- Hinge pin between an air cylinder's clevis and a machine's eye.
- Measured from the middle plane: the eye fills 10.75 to each side; the clevis ears run from 11 to 22 on each side. All holes are 12.7 mm.
- Peak load 4.2 kN across the pin, reversing with every stroke; the joint swings 30° each way.
- Greased at assembly, then left in damp and dust.
- Fitters pull it out on site with hand tools, from either side. It must not work its way out, nor stand out beyond 32 mm from the middle.
- 1,500 a year.

Damp would rust a plain steel pin into its holes, so this one is 303 stainless, which also turns well. Each end of a cut length is faced, chamfered and grooved; then the pin is ground centreless to 12.65, a running fit in 12.7.

Bending decides whether half an inch is enough. With the load spread over the eye and carried at the middle of the ears, it is 2,100 × (16.5 - 5.4) / 199 = 117 MPa.

A head would allow removal from one side only. Instead both ends have a groove 9 mm in diameter for an E-clip. The grooves start 0.6 outside the ears, so the clips are not pinched and the notches lie clear of the bending. Outside each groove 1.5 mm of pin remains, which makes the length 50.5, well inside the limit.

CAD program (OpenSCAD, mm):

```openscad
// Pivot pin.

$fn = 96;

INCH = 25.4;
EAR_GAP = 22;
EAR_T = 11;
PIN_HOLE = INCH / 2;
PIN_D = PIN_HOLE - 0.05;
PIN_L = 50.5;
PIN_CHAMFER = 0.5;
PIN_PLAY = 0.6;  // between each ear and its clip
ECLIP_GROOVE = 9;
ECLIP_T = 1.1;
PIN_SLOT = ECLIP_T + 0.05;
EARS_W = EAR_GAP + 2 * EAR_T;
PIN_SLOT_AT = EARS_W / 2 + PIN_PLAY;


// Half section of a plain groove between two diameters.
module groove(start, width, d_from, d_to) {
    translate([d_from / 2, start])
        square([(d_to - d_from) / 2, width]);
}


// Half section of the chamfered pin, radius along x and length along y.
module pin_outline() {
    end = PIN_L / 2;
    small = PIN_D / 2 - PIN_CHAMFER;
    polygon([
        [0, -end],
        [small, -end],
        [PIN_D / 2, PIN_CHAMFER - end],
        [PIN_D / 2, end - PIN_CHAMFER],
        [small, end],
        [0, end]
    ]);
}


module pin() {
    rotate([0, 90, 0])
        rotate_extrude()
            difference() {
                pin_outline();
                for (start = [PIN_SLOT_AT, -PIN_SLOT_AT - PIN_SLOT])
                    groove(start, PIN_SLOT, ECLIP_GROOVE, PIN_HOLE);
            }
}

pin();
```
